The crawler's camera rotates without end on this spindle. One each, 120 a year.

Measure rearward from the face where the camera's fork is bolted on. The fork has a 16 mm centring bore, 7 mm deep, and four M3 screws on a 25 mm circle that reach 5 mm past the face. On the same circle, midway between two screws, it has a 2.2 mm gas hole. Round them all an O-ring lies in the fork's face, in a groove from 29.9 to 34.1 mm across, and seals on the spindle. Behind it come:
- a seal for a 36 mm shaft: 2.5 to 6.5 mm
- ball bearings 17 × 26 × 5, tight in their housing, whose step between them stops both outer rings: 7 to 12 mm and 17.5 to 22.5 mm
- a gear with a 13 mm hexagon bore: 22.5 to 27 mm
- a slip ring's rotor, 6 mm thick, reaching in to 24 mm, with a driver 3 mm wide behind 28.8 mm

The rotor's leads pass through to the fork, and so must gas. Nothing may lie behind 30.5 mm except the slip ring. The drive gives 0.8 N m at most, and the camera weighs 1.4 kg. Sewage reaches the seal.

Leads, gas and slip ring all share the axis, so the spindle is hollow: a 7 mm bore right through, and a separate 2.2 mm gas hole in the flange. It is turned from 316 stainless, since its flange lies in sewage. The flange is also the seal's running surface, and for that bare 316 is too soft: about 200 HV, where a lip seal in grit wants 55 HRC, or about 600 HV. So the 36 mm rim is plated with hard chromium, about 900 HV and at least 0.05 mm thick once it is plunge-ground to size. The rim is turned under size to make room for it, and the rest is masked, so that threads and fits keep their sizes.

The flange is 36 mm across and 6.5 mm thick, and takes four M3 threads. A 3 mm spigot of 15.96 mm centres the fork.

Behind it the 16.99 mm journal slides into both bearings, because their outer rings are the tight ones. A 19.5 mm shoulder meets only the front bearing's inner ring.

The gear sits on a 12.96 mm hexagon. A circlip in an 11.5 mm groove behind it holds the whole row, with about 0.1 mm of play, so the spindle needs no nut.

The tail ends at 30 mm with a slot 3.2 mm wide and 1.5 mm deep. It turns the slip ring's rotor and leaves it free to float.

CAD program (FreeCAD, mm):

```python
"""Spindle, turned about z, which points forward. The fork's face is at z = 94, so a place s mm behind it is at z = 94 - s."""

import math
import FreeCAD as App
import Part
from FreeCAD import Vector

RUN = 0.04
SPIGOT_PLAY = 0.04
EASY = 0.01
LEAD_IN = 0.4
GEAR_HEX = 13
FORK_Y = -94
ROTATE_GEARS = 67
ROTATE_BEARINGS = (71.5, 82)
SPINDLE_D = 36  # ground size, over at least 0.05 of hard chromium
SPINDLE_TAIL = 64
DRIVER_W = 3
SPINDLE_PCD = 25


def polar(r, angle):
    return r * math.cos(math.radians(angle)), r * math.sin(math.radians(angle))


def ring_of(pcd, count, start=0):
    return [polar(pcd / 2, start + 360 * k / count) for k in range(count)]


def turned(*rows):
    """A solid about z through rows (diameter, z) or (diameter, z, chamfer)."""
    corners, points = [Vector(row[0] / 2, 0, row[1]) for row in rows], []
    for k, (row, here) in enumerate(zip(rows, corners)):
        beside = (corners[k - 1], corners[(k + 1) % len(rows)])
        points += [here + (p - here).normalize() * row[2] for p in beside] if len(row) == 3 else [here]
    profile = Part.Face(Part.makePolygon(points + points[:1]))
    return profile.revolve(Vector(0, 0, 0), Vector(0, 0, 1), 360)


def drilled(body, places, d, depth):
    """Cuts a hole down from each place."""
    return body.cut([Part.makeCylinder(d / 2, depth, p - Vector(0, 0, depth)) for p in places])


def hexagon_flats(body, across_flats, start, end):
    corners = [Vector(x, y, start) for x, y in ring_of(across_flats / math.cos(math.radians(30)), 6)]
    hexagon = Part.Face(Part.makePolygon(corners + corners[:1])).extrude(Vector(0, 0, end - start))
    return body.cut(Part.makeCylinder(across_flats, end - start, Vector(0, 0, start)).cut(hexagon))


first, flange, face, clip = ROTATE_BEARINGS[0], ROTATE_BEARINGS[1] + 5, -FORK_Y, ROTATE_GEARS - 1.1
# groove for a circlip DIN 471 12 x 1
spindle = turned((7, SPINDLE_TAIL, 0.3), (12, SPINDLE_TAIL, 0.2), (12, clip), (11.5, clip), (11.5, ROTATE_GEARS), (14.6, ROTATE_GEARS, 0.3), (14.6, first), (17 - EASY, first, LEAD_IN),
                 (17 - EASY, flange), (19.5, flange), (19.5, flange + 0.5), (SPINDLE_D, flange + 0.5, 0.8), (SPINDLE_D, face), (16 - SPIGOT_PLAY, face),
                 (16 - SPIGOT_PLAY, face + 3, LEAD_IN), (7, face + 3, LEAD_IN))
# the seam of the turned faces lies where the slot and a hexagon flat cut it away
spindle = spindle.rotated(Vector(0, 0, 0), Vector(0, 0, 1), 12)
spindle = hexagon_flats(spindle, GEAR_HEX - RUN, ROTATE_GEARS, first)
slot_w = DRIVER_W + 0.2
spindle = spindle.cut(Part.makeBox(20, slot_w, 1.5, Vector(-10, -slot_w / 2, SPINDLE_TAIL)))  # turns the slip ring's rotor, and leaves it free to float
spindle = drilled(spindle, [Vector(u, v, face) for u, v in ring_of(SPINDLE_PCD, 4, 45)], 3, face - flange)
spindle = drilled(spindle, [Vector(0, SPINDLE_PCD / 2, face)], 2.2, face - flange)  # gas way

result = spindle.removeSplitter()
Part.show(result)
```
